The nozzle of a water cannon tilts in a fork, and on the driven side this part is both its pivot and its drive shaft. From the outer face of the fork's 18 mm cheek, inward: a 20 mm eye through the cheek, then a needle bush for a 20 mm journal from 20 to 38 mm. On the face itself are four M5 threads and, midway between them, two 5 mm dowels, all on a 37 mm circle. Outward: a fixed 25 mm bronze bush from 13 to 22.5 mm, which must be sealed, then a worm wheel of 22 mm bore from 28.5 to 72.5 mm with a 6 × 6 × 36 mm key centred at 50 mm, in line with a dowel, and clamped by an M8 screw. Water pressure loads the journal with 10.3 kN, and the wheel brings 120 N·m. Spray reaches it; 150 a year.

Needles run directly on the journal, so it must be hard, while its root is bent and needs a tough core. Case-hardening steel 16MnCr5 gives both. The part is turned from bar, and the journal is hardened and ground to 19.97 mm. This steel rusts in spray, so all but the journal is zinc-plated, and the journal is fitted in grease. From the middle of the needles to the cheek is 11 mm, so 10.3 kN gives 113 N·m and 145 MPa.

A 50 mm flange, 6 mm thick, lies on the cheek. If the journal ran straight into it, the grinding wheel would leave a radius in the corner that holds the flange off the eye's edge. So the journal ends in an undercut, 2 mm wide and 0.3 mm deep, whose foot is rounded by 0.3 mm and stays inside the eye. It leaves 19.37 mm: even if the eye gave no support, 10.3 kN at 29 mm would bring 299 N·m and 419 MPa there, and the core yields at about 590 MPa. The four screws hold the flange, and the dowels take the torque: 120 N·m over 37 mm is 3.2 kN each.

Outside the flange the shaft steps down so that everything slides on from the end. It is 24.94 mm in the bronze bush, with a groove for a 1.5 mm O-ring inside that bush, then 22 mm for the wheel, where the torque gives 57 MPa before the key seat is counted. The 22 mm seat stops 1 mm short of the wheel's hub, so the M8 screw and its washer clamp the wheel against the step.

The part in CadQuery (millimetres):

```python
"""Drive trunnion."""

import cadquery as cq

P10 = 9.53
PITCH = {3: 0.5, 4: 0.7, 5: 0.8, 6: 1, 8: 1.25, 10: 1.5, 12: 1.75, 16: 2, 20: 2.5}
CLEAR = {3: 3.4, 4: 4.5, 5: 5.5, 6: 6.6, 8: 9, 10: 11, 12: 13.5, 16: 18}
RUN = 0.06
CASE_HEIGHT = 60
TILT_KEY = (6, 6, 36, 50)
LUG_Y = 100
TRUNNION_D = 20
TRUNNION_PCD = 37
TRUNNION_DEEP = 19
UNDERCUT = (2, 0.3)  # width and depth, where the ground journal meets the flange
FORK_OUT = 120
POST_Y = 133
ELEVATION_Y, ELEVATION_SHAFT, ELEVATION_HUB = POST_Y + P10 + CASE_HEIGHT / 2, 22, (-24, 20)


def tapped_hole(d, depth):
    """Blind tapped hole: the thread, the core hole beyond it and the drill's point."""
    core, end = d - PITCH[d], -depth - 2.5 * PITCH[d]
    return (
        cq.Workplane("XZ")
        .polyline([(0, 0), (d / 2, 0), (d / 2, -depth), (core / 2, -depth), (core / 2, end), (0, end - 0.3 * core)])
        .close()
        .revolve(360, (0, 0), (0, 1))
    )


def key_seat(d, key):
    """A seat of the key's own size, sunk on the +x side of a shaft to the depth of DIN 6885."""
    width, height, length, middle = key
    return cq.Workplane("YZ", origin=(key_floor(d, key), 0, middle)).slot2D(length, width, 90).extrude(height)


def key_floor(d, key):
    return d / 2 - {6: 3.5, 7: 4, 8: 5, 9: 5.5}[key[1]]


JOURNAL_D, TRUNNION_TIP, CASE_SEAL = TRUNNION_D - 0.03, LUG_Y - TRUNNION_DEEP + 2 - FORK_OUT, POST_Y + P10 / 2 - FORK_OUT

seat, end = (ELEVATION_Y + z - FORK_OUT for z in ELEVATION_HUB)
top = end - 1

# its journal is case-hardened and ground, for the needles, and is fitted in grease
journal, (width, deep) = JOURNAL_D / 2, UNDERCUT
root = journal - deep  # the wheel runs out over it, so that the flange lies flat on the cheek
collar = (25 - RUN) / 2
shaft = (ELEVATION_SHAFT - 0.02) / 2

part = (
    cq.Workplane("XZ")
    .moveTo(0, TRUNNION_TIP)
    .lineTo(journal - 1, TRUNNION_TIP)
    .lineTo(journal, TRUNNION_TIP + 1)
    .lineTo(journal, -width)
    .lineTo(root, -width / 2)
    .lineTo(root, -deep)
    .tangentArcPoint((journal, 0), relative=False)
    .lineTo(25, 0)
    .lineTo(25, 5)
    .lineTo(24, 6)
    .lineTo(collar, 6)
    .lineTo(collar, seat - 0.4)
    .lineTo(collar - 0.4, seat)
    .lineTo(shaft, seat)
    .lineTo(shaft, top - 0.6)
    .lineTo(shaft - 0.6, top)
    .lineTo(0, top)
    .close()
    .revolve(360, (0, 0), (0, 1))
)

# screw and dowel holes through the flange
part = part.cut(cq.Workplane("XY").polarArray(TRUNNION_PCD / 2, 45, 360, 4).circle(CLEAR[5] / 2).extrude(6))
part = part.cut(cq.Workplane("XY").polarArray(TRUNNION_PCD / 2, 0, 360, 2).circle(5 / 2).extrude(6))

# seal groove
part = part.cut(cq.Workplane("XY", origin=(0, 0, CASE_SEAL - 1.05)).circle(26 / 2).circle(22.6 / 2).extrude(2.1))

part = part.cut(key_seat(ELEVATION_SHAFT, TILT_KEY))
part = part.cut(tapped_hole(8, 12).translate((0, 0, top)))

result = part
```
